- The backing face of a hoist's load brake: it turns with the drive shaft, and a hand wheel clamps the brake stack against it.
- Datum: a shoulder on the shaft. Nothing may reach behind it; another rotating part is 0.5 mm away.
- Shaft: 18.94 mm round with two flats 16 mm apart, 13.5 mm long from the shoulder.
- Stack to be carried and centred: lining 2.5 mm thick, ratchet 3.8 mm, second lining 2.5 mm. The linings are 70 mm outside and 36.3 mm inside; the ratchet's bore is 36 mm.
- The wheel's hub face is at 13.8 mm when the linings are new. It has a recess 38 mm across and 2 mm deep.
- Clamp force 1.6 kN, torque 23 N m; 1.5 times both at proof.
- Must run dry on its friction face. 8,000 a year.

A flange and a boss cover the job, turned from C45 in one chucking so that the friction face runs true to the boss.

The flange is 70 mm across, to back the whole lining, and 5 mm thick, which puts the stack where the hub expects it. The boss is 35.9 mm, so the ratchet turns on it with 0.1 mm of play. It ends at 13.5 mm, 0.3 mm short of the hub. With the hub's 2 mm recess, the linings can lose 2.3 mm together before the boss stops the wheel from clamping.

The hole is broached to the shaft's shape with a little play: 16.1 mm across the flats, 0.1 mm over the shaft, and 19.1 mm across the round, 0.16 mm over. Using the full 13.5 mm length keeps the peak pressure on the flats near 100 MPa at 23 N m. The thrust goes into the two small steps beside the flats, about 20 mm² in all, so 1.6 kN gives 80 MPa. Neither needs hardened steel.

The model, in OpenSCAD:

```openscad
// Brake seat.

$fn = 180;

SPLINE_PLAY = 0.1;
BORE_BACK = 19;
BRAKE_THREAD = 16;
SEAT_T = 5;
SEAT_L = 13.5;
BOSS_D = 36;
LINING_D = 70;

LINING_CHAMFER = 0.5;
BOSS_CHAMFER = 0.4;
eps = 0.01;

// Section of the two flats that drive the brake seat.
module two_flats(play = 0) {
    intersection() {
        circle(d = BORE_BACK + play);
        square([BRAKE_THREAD + play, 2 * BORE_BACK], center = true);
    }
}

// Flange and boss, turned in one piece.
module brake_seat() {
    lining_r = LINING_D / 2;
    boss_r = (BOSS_D - 0.1) / 2;
    rotate_extrude()
        polygon([
            [0, 0],
            [lining_r - LINING_CHAMFER, 0],
            [lining_r, LINING_CHAMFER],
            [lining_r, SEAT_T],
            [boss_r, SEAT_T],
            [boss_r, SEAT_L - BOSS_CHAMFER],
            [boss_r - BOSS_CHAMFER, SEAT_L],
            [0, SEAT_L]
        ]);
}

difference() {
    brake_seat();
    translate([0, 0, -eps])
        linear_extrude(SEAT_L + 2 * eps)
            two_flats(SPLINE_PLAY);
}
```
